Housing between a robot's mount and a laser head's optics. Datum: back face, on the mount's axis; up is away from the nozzle; mm.

- Mount: four M6 at ±24 across, ±62 up; 6 mm dowels at ±72 up, 8 proud, spacing ±0.05. Any head fits any mount.
- Optics: a tongue 59.8 × 165.8, corners R10, centred 1 up, enters 14 deep at 80 ahead. M3 side threads at 73 ahead; −53, −17, 19, 55 up.
- Fibre socket: 48 across, 102 ahead, from 90 up.
- Sensor board inside: 48 × 60, centred 48 up, M3 at 40 × 52.
- Left side, seen from the front: line clamp, M5 at 28 ahead, 93 and 135 up; gland M12×1.5 at 36 ahead, 14 up.
- Two spare M12×1.5 ports on top; M6 purge port at right.
- Head 6 kg, lines pull 30 N. Dust-tight. Forty a year.

Forty boxes with fits on several faces suit milling from a 6061-T6 block, which is light and needs no tooling. The block is 72 mm wide, 231 high and 80 deep.

A pocket of 60 × 166 mm, open to the front, takes the board and lets the tongue in with 0.1 mm all round. That gap alone would let dust in, as the side screws do not press the rim shut, so when the head is closed a bead of silicone-free sealing compound goes round the tongue, deeper in than the screws, whose holes it shuts off too. It leaves 6 mm side walls, into which the M3 heads sink by 3, and a 10 mm back with full threads for the M6 screws.

The lower dowel gets a reamed hole. A second round hole could jam on a spacing that varies by 0.05, so the upper one is a slot, 8 long and 6.04 wide, along the dowels' line. It only stops the head from turning.

Above the pocket the block stays solid, for the clamp's screws and the spare ports. It is only 66 mm deep there: the fibre socket begins 102 − 24 = 78 mm from the back, and the full 80 would foul it.

The spare ports open into the pocket, whose roof lies 59 mm below the top. Drilled only for their threads, 14.5 mm deep, they would end 44.5 mm short of it, so both are drilled on at 10.5 mm until they break through. Open ports would let dust in, so each is shut with an M12×1.5 plug on a sealing ring until it is used.

CAD program (CadQuery, mm):

```python
"""Head box. From the middle of the mount on the back face, y is up, z is ahead, and x is to the right as seen from the front."""

import cadquery as cq

PITCH = {3: 0.5, 4: 0.7, 5: 0.8, 6: 1, 8: 1.25, 10: 1.5, 12: 1.75, 16: 2, 20: 2.5, 24: 3}
CLEAR = {3: 3.4, 4: 4.5, 5: 5.5, 6: 6.6, 8: 9, 10: 11, 12: 13.5, 16: 17.5, 20: 22}
SINK = {3: 6.5, 4: 8, 5: 10, 6: 11, 8: 15, 10: 18, 12: 20, 16: 26, 20: 36}

LEAD = 0.5  # lead-in chamfer of the dowel slot
PLAY = 0.04  # of a dowel across its slot
HEAD_R, HEAD_Y, HEAD_BOX_TOP, HEAD_BOX_L, HEAD_STEP_L, HEAD_WALL, HEAD_BACK = 36, (-88, 90), 143, 80, 66, 6, 10
HEAD_H, HEAD_MID = HEAD_Y[1] - HEAD_Y[0], sum(HEAD_Y) / 2
MOUNT_SCREWS, MOUNT_DOWEL_Y, HEAD_DOWEL = (2 * 24, 2 * 62), 72, (6, 16)  # the closed head is screwed on from behind, over two dowels
HEAD_POCKET = (2 * (HEAD_R - HEAD_WALL), HEAD_H - 2 * HEAD_WALL, 10)  # width, height, corner radius
TONGUE_L, HEAD_SCREW_YS, SIDE_GRIP = 14, (36, 4), 3  # a bead of compound seals the tongue, deeper in than its screws
SENSOR = (48, 60)
SENSOR_Y = 48
SENSOR_SCREWS = (SENSOR[0] - 2 * 4, SENSOR[1] - 2 * 4)
PORT_XS, PORT_Z, GLAND_Y, GLAND_Z = (-14, 14), 44, 14, 36
PURGE_PORT, PURGE_PLUG = (32, 42), (6, 5)
# the lower dowel locates the head; the upper one only clocks it, in a slot along their line
DOWEL_SLOT = (HEAD_DOWEL[0] + 2, HEAD_DOWEL[0] + PLAY)  # length, and width to +-0.02
HEAD_CLAMP_PLACE = (114, 28)  # the clamp takes the lines' pull, and keeps it off the gland
HEAD_CLAMP_SCREWS, HEAD_CLAMP_M, HEAD_CLAMP_DEPTH = 2 * 21, 5, 11

box = (
    cq.Workplane("XY", origin=(0, (HEAD_Y[0] + HEAD_BOX_TOP) / 2, 0))
    .box(2 * HEAD_R, HEAD_BOX_TOP - HEAD_Y[0], HEAD_BOX_L, centered=(True, True, False))
    .edges("|Z")
    .fillet(3)
)
step = cq.Workplane("XY", origin=(0, HEAD_Y[1], HEAD_STEP_L)).box(
    2 * HEAD_R, HEAD_BOX_TOP, HEAD_BOX_L, centered=(True, False, False)
)
pocket = (
    cq.Workplane("XY", origin=(0, HEAD_MID, HEAD_BACK))
    .box(HEAD_POCKET[0], HEAD_POCKET[1], HEAD_BOX_L, centered=(True, True, False))
    .edges("|Z")
    .fillet(HEAD_POCKET[2])
)
box = box.cut(step).cut(pocket)

# Threads are drawn at their major diameter, with the tapping drill's run-out below.
back = cq.Workplane("XY")
mount_screws = back.rarray(*MOUNT_SCREWS, 2, 2).circle(6 / 2).extrude(HEAD_BACK)
board_standoffs = (
    cq.Workplane("XY", origin=(0, SENSOR_Y, 0)).rarray(*SENSOR_SCREWS, 2, 2).circle(3 / 2).extrude(HEAD_BACK)
)
lower_dowel = cq.Workplane("XY", origin=(0, -MOUNT_DOWEL_Y, 0)).circle(HEAD_DOWEL[0] / 2).extrude(HEAD_BACK)
box = box.cut(mount_screws).cut(board_standoffs).cut(lower_dowel)

# Side screws, with their heads sunk in the walls
side_z = HEAD_BOX_L - TONGUE_L / 2
pitch, count = HEAD_SCREW_YS
box = box.cut(
    cq.Workplane("YZ", origin=(0, HEAD_MID, side_z))
    .rarray(pitch, 1, count, 1)
    .circle(CLEAR[3] / 2)
    .extrude(HEAD_R, both=True)
)
for s in (-1, 1):
    box = box.cut(
        cq.Workplane("YZ", origin=(s * (HEAD_POCKET[0] / 2 + SIDE_GRIP), HEAD_MID, side_z))
        .rarray(pitch, 1, count, 1)
        .circle(SINK[3] / 2)
        .extrude(s * (HEAD_WALL - SIDE_GRIP))
    )

top = cq.Workplane("XZ", origin=(0, HEAD_BOX_TOP, 0))
ports = [(x, PORT_Z) for x in PORT_XS]
spare_ports = top.pushPoints(ports).circle(12 / 2).extrude(10)
# The spare ports' ways into the pocket
port_ways = top.pushPoints(ports).circle(10.5 / 2).extrude(HEAD_BOX_TOP - HEAD_Y[1] + HEAD_WALL + 1)
box = box.cut(spare_ports).cut(port_ways)

gland = cq.Workplane("YZ", origin=(-HEAD_R, GLAND_Y, GLAND_Z)).circle(12 / 2).extrude(HEAD_WALL)
purge_port = cq.Workplane("YZ", origin=(HEAD_R, *PURGE_PORT)).circle(PURGE_PLUG[0] / 2).extrude(-HEAD_WALL)
box = box.cut(gland).cut(purge_port)

clamp_face = cq.Workplane("YZ", origin=(-HEAD_R, *HEAD_CLAMP_PLACE))
clamp_threads = (
    clamp_face.rarray(HEAD_CLAMP_SCREWS, 1, 2, 1).circle(HEAD_CLAMP_M / 2).extrude(HEAD_CLAMP_DEPTH)
)
clamp_drills = (
    clamp_face.rarray(HEAD_CLAMP_SCREWS, 1, 2, 1)
    .circle((HEAD_CLAMP_M - PITCH[HEAD_CLAMP_M]) / 2)
    .extrude(HEAD_CLAMP_DEPTH + 3 * PITCH[HEAD_CLAMP_M])
)
box = box.cut(clamp_threads).cut(clamp_drills)

# Upper dowel's slot, with a lead-in at its mouth
dowel_slot = cq.Workplane("XY", origin=(0, MOUNT_DOWEL_Y, 0)).slot2D(*DOWEL_SLOT, 90).extrude(HEAD_BACK)
slot_mouth = cq.selectors.BoxSelector(
    (-DOWEL_SLOT[0], MOUNT_DOWEL_Y - DOWEL_SLOT[0], -1),
    (DOWEL_SLOT[0], MOUNT_DOWEL_Y + DOWEL_SLOT[0], 1),
    boundingbox=True,
)
box = box.cut(dowel_slot).edges(slot_mouth).chamfer(LEAD)

result = box
```
